- Removable rear cover for the pumps and a power supply of a production machine.
- Datum: lower left corner of the opening, seen from the front; X to the right, Z up, in mm.
- Neighbouring panels at the left, right and top leave an opening 1,349 mm wide and 848 mm high. Below there is none: the opening ends at the frame's lower edge.
- The welded frame behind has M6 threads at Z 30 (X 221, 721 and 1,221) and at Z 833 (X 521 and 1,211).
- Its uprights lie against the cover's inside at X 1 to 61, 381 to 441 and 1,289 to 1,349.
- The units inside have their own fans and need at least 0.05 m² of open area, in the lower half.
- No opening into the machine may exceed 12 mm in width, so that fingers stay out.
- One person takes the panel off for service: 20 kg at most.
- It carries nothing else.
- Indoors; 80 a year.

The cover is large but unloaded, so a flat sheet is enough: DC01, 2 mm thick, laser cut and powder coated. It measures 1,346 × 847 mm, which leaves 1 to 2 mm to its neighbours.

Air passes through 48 slots of 150 × 8 mm, in eight rows of six. Each opens 1,186 mm², together 0.057 m². The frame's middle upright covers 60 mm of each slot in the second column, 8 × 480 mm² or 0.004 m² in all, which leaves 0.053 m²: still enough. At 8 mm they keep fingers out, and the 32 mm of steel between rows keeps the sheet stiff enough to handle.

After cutting, the panel weighs about 17 kg. That is awkward without a grip, so two 88 × 33 mm cut-outs take snap-in recessed pulls, which also close them. They sit 700 mm apart, almost evenly about the middle and well above half height, so the panel hangs upright when lifted.

The five screw holes are 8 mm for M6, because the threads are in a welded frame.

CAD program (CadQuery, mm):

```python
"""Rear panel, drawn flat as seen from the front, with its outer face on z = 0.

x runs from the machine's middle and y, the brief's Z, from the floor: the brief's datum lies at x -421, y 100.
"""

import cadquery as cq

HALF = 930  # half the front's length
DECK_Z, DECK_T = 1000, 20  # height above the floor
UNDER = DECK_Z - DECK_T
BASE_Z = 100
SHEET = 2
TUBE = 60
END_X = -390
SHIM_T = 2
LOW_Z = BASE_Z + TUBE / 2
TOP_Z = UNDER - SHIM_T - TUBE / 2
REAR_SCREWS_X = (-200, 300, 800)
REAR_TOP_X = (100, 790)
SEAM_OFF = 15
PULL = (95, 40)
PULL_RIM = 7
PULL_CUT = (PULL[0] - PULL_RIM, PULL[1] - PULL_RIM)
REAR_VENTS = [(x, z) for x in range(-190, 761, 190) for z in range(240, 521, 40)]
REAR_PULLS = [(-100, 760), (600, 760)]

REAR_SCREWS = [(x, LOW_Z) for x in REAR_SCREWS_X] + [(x, TOP_Z - SEAM_OFF) for x in REAR_TOP_X]
STEP_X = END_X - TUBE / 2

LEFT, RIGHT = STEP_X + 1, HALF - SHEET - 1

panel = (
    cq.Workplane("XY")
    .moveTo(LEFT, BASE_Z)
    .rect(RIGHT - LEFT, TOP_Z - 1 - BASE_Z, centered=False)
    .extrude(SHEET)
    .edges("|Z")
    .fillet(2)
    .pushPoints(REAR_SCREWS)
    .circle(8 / 2)
    .cutBlind(SHEET)
    .pushPoints(REAR_PULLS)
    .rect(*PULL_CUT)
    .cutBlind(SHEET)
    .pushPoints(REAR_VENTS)
    .slot2D(150, 8)
    .cutBlind(SHEET)
)

result = panel
```
